- Five motor cables run past a servo motor in a robot's base, then twist with the swivel axis above. This part grips them so that the twist doesn't reach their plugs.
- Cables, from the top: Ø5.5, 4, 4, 4 and 5.5 mm, each a loose bundle of cores in a greased braided sleeve, which flattens when squeezed. They cross between 38 and 78 mm below the rail.
- Fixed under a rail 8 mm thick by one M4 x 20 button screw from above; the screw's axis is the datum.
- The motor's side lies 8.5 mm from that axis. The other side is open for fitting cables, with 20 mm free from that axis.
- Cables are pushed in by hand after the part is mounted, and must come out again for service.
- Warm, dry interior; no load but the cables' pull. 300 needed each year.

A row of open keyholes grips each cable without loose clamps. I cut the strip from 10 mm acetal, which is smooth against the sleeves and springs a little. A laser makes all five keyholes in one pass, with no mould to pay for.

Each hole is 0.3 mm smaller than its cable. Its entry is about 0.7 of the cable's diameter, so the bundle flattens, snaps in and stays. The entries face away from the motor, where a hand can reach.

The strip is 15 mm wide, which leaves 1 mm to the motor, and 80 mm long. The holes sit 7.5 mm apart, with at least 3 mm of material between them. The upper end is tapped M4 for 13 mm: the screw passes 8 mm of rail and takes hold over 12 mm.

The part in build123d (millimetres):

```python
"""Motor cable hanger."""

import math
from typing import NamedTuple
from build123d import *

DRAFT = 1.2  # degrees
PITCH = {3: 0.5, 4: 0.7, 5: 0.8, 6: 1, 8: 1.25, 10: 1.5, 12: 1.5}
PILLAR_LENGTH = 35
PILLAR_TOP = 200
RAIL_T = 8
RAIL_Z = PILLAR_TOP - PILLAR_LENGTH
PLATE_TOP = RAIL_Z - RAIL_T
HANGER = (15, 80, 10)
HANGER_Y = 48.5
HANGER_THREAD = 13
POWER_D = {1: 5.5, 2: 5.5, 3: 5.5, 4: 4, 5: 4, 6: 4}  # by axis
SIGNAL_D = 3.5
PINCH = 0.3  # by which the hanger grips a cable's sleeve
TUBE_LANES = {2: 9.3, 6: 4.2, 5: -0.1, 4: -4.4, 3: -9.5}  # across the swivel tube
HANGER_LANE, HANGER_LEVELS = 50, [115 - 7.5 * k for k in range(5)]  # of the cables that pass the swivel motor, in the robot: y from its swivel axis, z above its foot; in the sketch below these run along x and y


class Side(NamedTuple):
    """A side from which a tool or a screw comes. A spot is the two other coordinates, in x, y, z order; a level is the coordinate along it."""
    axis: int
    sign: int

    @property
    def way(self):
        return self.at((0, 0), self.sign)

    def at(self, spot, level):
        return Vector(*spot[:self.axis], level, *spot[self.axis:])

    def plane(self, level, spot=(0, 0)):
        return Plane(self.at(spot, level), x_dir=(0, 1, 0) if self.axis == 0 else (1, 0, 0), z_dir=self.way)

    def place(self, level, spot=(0, 0), turn=0):
        return Location(self.plane(level, spot)) * Rot(0, 0, turn)


REAR, FRONT, FAR, NEAR, TOP, BOTTOM = (Side(axis, sign) for axis in range(3) for sign in (1, -1))


def turned(profile, place=Location()):
    """A solid of revolution about z from (radius, z) corners."""
    face = Face(Wire.make_polygon([(r, 0, z) for r, z in profile]))
    return Solid.revolve(face, 360, Axis.Z).moved(place)


def outline(side, level, spots, radius=0):
    """A polygon with rounded corners, as a wire at that level."""
    wire = Wire.make_polygon([side.at(spot, level) for spot in spots])
    return Face(wire).fillet_2d(radius, wire.vertices()).outer_wire() if radius else wire


def span(a0, a1, b0, b1):
    """The corners of a rectangle from a0 to a1 and b0 to b1."""
    return [(a0, b0), (a1, b0), (a1, b1), (a0, b1)]


def slope(depth, degrees=DRAFT):
    return abs(depth) * math.tan(math.radians(degrees))


def one(shape):
    """The solid that a boolean leaves."""
    return max(ShapeList(shape).solids() if isinstance(shape, list) else shape.solids(), key=lambda solid: solid.volume)


class Drilled(NamedTuple):
    """Holes from a face, full size to a depth, ending in the drill's point. reamed: H7, for dowels."""
    note: str
    side: Side
    spots: list
    d: float
    face: float
    depth: float
    reamed: bool = False
    over: float = 1

    def cutters(self):
        r = self.d / 2
        pilot = [(0, -self.depth - 1 - slope(r - 0.1, 20)), (r - 0.1, -self.depth - 1), (r - 0.1, -self.depth)]
        profile = [*(pilot if self.reamed else [(0, -self.depth - slope(r, 20))]), (r, -self.depth), (r, self.over), (0, self.over)]
        return [turned(profile, self.side.place(self.face, spot)) for spot in self.spots]


class Tapped(NamedTuple):
    """Metric coarse threads from a face to a depth, drilled three pitches further."""
    note: str
    side: Side
    spots: list
    m: int
    face: float
    depth: float
    over: float = 1

    @property
    def drilled(self):
        return self.depth + 3 * PITCH[self.m]

    def cutters(self):
        r, core = self.m / 2, (self.m - PITCH[self.m]) / 2
        profile = [(0, -self.drilled - slope(core, 20)), (core, -self.drilled), (core, -self.depth), (r, -self.depth), (r, self.over), (0, self.over)]
        return [turned(profile, self.side.place(self.face, spot)) for spot in self.spots]


def machined(blank, cuts):
    """What is left of a blank after a list of features: flats and seats in turn, then the holes."""
    seats = [cut for cut in cuts if not isinstance(cut, (Drilled, Tapped))]
    holes = [cutter for cut in cuts if isinstance(cut, (Drilled, Tapped)) for cutter in cut.cutters()]
    for cut in seats:
        blank = one(blank.cut(*cut.cutters()))
    return one(blank.cut(*holes)) if holes else blank


def pierced(corners, radius, *holes):
    """A flat outline with round corners and groups of holes, each (spots, diameter)."""
    with BuildSketch() as sketch:
        add(Face(outline(TOP, 0, corners, radius)))
        for spots, d in holes:
            with Locations(*spots):
                Circle(d / 2, mode=Mode.SUBTRACT)
    return sketch.sketch


def hanger_blank(power):
    """A strip that hangs from y = 0, with a keyhole for each cable: the cable is pushed in from the edge at +x."""
    wide, long, _ = HANGER
    diameters = [POWER_D[n] if power else SIGNAL_D for n in TUBE_LANES]
    with BuildSketch() as sketch:
        add(pierced(span(-wide / 2, wide / 2, -long, 0), 1))
        for d, level in zip(diameters, HANGER_LEVELS):
            with Locations((HANGER_LANE - HANGER_Y, level - PLATE_TOP)):
                Circle((d - PINCH) / 2, mode=Mode.SUBTRACT)
                Rectangle(wide, round(0.7 * d, 1), align=(Align.MIN, Align.CENTER), mode=Mode.SUBTRACT)
    return sketch.sketch


HANGER_CUTS = [Tapped("screw", FAR, [(0, HANGER[2] / 2)], 4, 0, HANGER_THREAD)]
power = True
sketch = hanger_blank(power)
thickness = HANGER[2]
cuts = HANGER_CUTS

with BuildPart() as part:
    extrude(sketch, amount=thickness)
    if cuts:
        add(machined(part.solid(), cuts), mode=Mode.REPLACE)

result = part.part
```
